- Lower corner cover of a warehouse robot, with the ledge above it. Trucks and feet knock it, and it must come off with hand tools.
- Datum: the corner where the robot's side and end planes would meet. a runs in from the side plane, b in from the end plane, z up from the floor.
- Outline at the foot: a bumper bar and rail follow the side plane to b 160, cross to a 92 on the end plane, and go on.
- The bar's face lies 1.5 mm inside this outline. Between it and the rail's lip is a gap 1.9 mm wide, its seat at z 51 and the lip's top at z 55.
- Neighbouring covers end at b 251 and a 241, with ledges at z 174.
- An inner rail runs from (a 100, b 250) to (a 240, b 110), with its face 1.5 mm behind that line. It has two M5 threads 110 mm apart about its middle, at z 212.
- A laser scans at z 190 above the ledge. The cover above starts at z 231.
- A waist light is clipped to each neighbour's inner wall and pulls straight out by hand. Both lights stand on the ledges, up to z 230, and reach over this cover: the side one to b 143, the end one to a 178.
- 600 a year.

A knocked corner should cost two screws and a new piece, so skirt, ledge and inner wall are one folded part. It is 1.5 mm DC01, laser cut, bent on the press brake and powder coated. That thickness drops into the 1.9 mm gap with its coat on.

The ledge lies at z 174, level with the neighbours and 16 mm under the laser. Three faces fold down to z 52, where the rail's lip hides their edge and holds them in. One wall folds up to z 223 for the screws. To go on, the cover is held 6 mm high and dropped behind the lip, and the wall still passes under z 231. The two waist lights go in after it. They stand on its ledge, and the side one hides a screw, so both are pulled out before the cover can come off.

Where two faces meet, the bends stop 0.8 mm short of the corner so that they do not tear or collide. Below the bends the faces' inner edges close to a 0.3 mm gap, which needs no weld. Their ends are cut square, so outside it opens to 1.1 mm at the side and 1.8 mm at the end. The 6.6 mm holes let the M5 screws shift, to even out the seams. Seams are 2 mm.

The part in CadQuery (millimetres):

```python
"""Corner skirt, about the brief's datum: x is -a, y is -b, and z is up from the floor."""

from math import radians, sqrt, tan
import cadquery as cq

LENGTH = 1380
WIDTH = 900
END_Y, SIDE_X = LENGTH / 2, WIDTH / 2
CUT_Y, CUT_ANGLE = 160, 30  # corner cut, along the side
CUT_X = CUT_Y * tan(radians(CUT_ANGLE))
SEAM_X, SEAM_Y, SEAM = 210, 440, 1  # each cover ends SEAM short of its seam
CORE_X, CORE_Y = 350, 580  # the waist
LEDGE_Z = 174
WALL_TOP = 223
SKIRT_Z = 52
SKIN = 1.5
SKIN_R = 2
COVER_HOLE = 6.6
WAIST_SCREW_Z = 212
CORNER_SCREWS = (-55, 55)


def beside(path, gap):
    """The open path moved to its left."""
    ways = [cq.Vector(b[0] - a[0], b[1] - a[1]).normalized() for a, b in zip(path, path[1:])]
    lefts = [cq.Vector(-w.y, w.x) for w in ways]
    shifts = [(a + b) * (gap / (1 + a.dot(b))) for a, b in zip([lefts[0], *lefts], [*lefts, lefts[-1]])]
    return [(x + s.x, y + s.y) for (x, y), s in zip(path, shifts)]


def upright(a, b):
    """The upright plane through a and b of the plan, about their middle; its z points right of a to b."""
    way = cq.Vector(b[0] - a[0], b[1] - a[1]).normalized()
    return cq.Plane(((a[0] + b[0]) / 2, (a[1] + b[1]) / 2, 0), (way.x, way.y, 0), (way.y, -way.x, 0))


SIDE_LEDGE, END_LEDGE = SIDE_X - CORE_X, END_Y - CORE_Y
CORNER = [(0, SEAM_Y + SEAM - END_Y), (0, -CUT_Y), (-CUT_X, 0), (SEAM_X + SEAM - SIDE_X, 0)]
CORNER_WALL = [(-SIDE_LEDGE, SEAM_Y - END_Y), (SEAM_X - SIDE_X, -END_LEDGE)]


def make_corner_skirt():
    """A ledge with three faces folded down and the waist wall folded up."""
    bend, relief = SKIN + SKIN_R, 0.8
    rim, inside = beside(CORNER, bend), beside(CORNER, SKIN)
    diagonal = sum(CORNER_WALL[0]) + SKIN_R * sqrt(2)
    skirt = (
        cq.Workplane("XY", origin=(0, 0, LEDGE_Z - SKIN))
        .polyline([*rim, (rim[-1][0], diagonal - rim[-1][0]), (diagonal - rim[0][1], rim[0][1])])
        .close()
        .extrude(SKIN)
    )

    for k in range(3):
        face = upright(CORNER[k], CORNER[k + 1])
        along = lambda p: face.toLocalCoords(cq.Vector(p[0], p[1], 0)).x
        start, stop = along(rim[k]) + relief * (k > 0), along(rim[k + 1]) - relief * (k < 2)
        fold = (
            cq.Workplane(cq.Plane(face.origin, face.zDir, face.xDir * -1))
            .workplane(offset=-start)
            .moveTo(0, SKIRT_Z)
            .lineTo(0, LEDGE_Z - bend)
            .tangentArcPoint((-bend, LEDGE_Z), relative=False)
            .lineTo(-bend - 1, LEDGE_Z)
            .lineTo(-bend - 1, LEDGE_Z - SKIN)
            .lineTo(-bend, LEDGE_Z - SKIN)
            .tangentArcPoint((-SKIN, LEDGE_Z - bend), relative=False)
            .lineTo(-SKIN, SKIRT_Z)
            .close()
            .extrude(start - stop)
        )
        start, stop = along(inside[k]) + 0.15 * (k > 0), along(inside[k + 1]) - 0.15 * (k < 2)  # below the fold the faces close up
        top = LEDGE_Z - bend - 1.5
        panel = (
            cq.Workplane(face)
            .moveTo((start + stop) / 2, (top + SKIRT_Z) / 2)
            .rect(stop - start, top - SKIRT_Z)
            .extrude(-SKIN)
        )
        skirt = skirt.union(fold).union(panel)

    wall = upright(*CORNER_WALL)
    fold = (
        cq.Workplane(cq.Plane(wall.origin, wall.zDir, wall.xDir * -1))
        .moveTo(SKIN_R + 1, LEDGE_Z)
        .lineTo(SKIN_R, LEDGE_Z)
        .tangentArcPoint((0, LEDGE_Z + SKIN_R), relative=False)
        .lineTo(0, WALL_TOP)
        .lineTo(-SKIN, WALL_TOP)
        .lineTo(-SKIN, LEDGE_Z + SKIN_R)
        .tangentArcPoint((SKIN_R, LEDGE_Z - SKIN), relative=False)
        .lineTo(SKIN_R + 1, LEDGE_Z - SKIN)
        .close()
        .extrude((CORE_X - SEAM_X) / sqrt(2) - 2, both=True)
    )
    holes = (
        cq.Workplane(wall)
        .pushPoints([(u, WAIST_SCREW_Z) for u in CORNER_SCREWS])
        .circle(COVER_HOLE / 2)
        .extrude(-SKIN)
    )
    return skirt.union(fold).cut(holes)


result = make_corner_skirt()
```
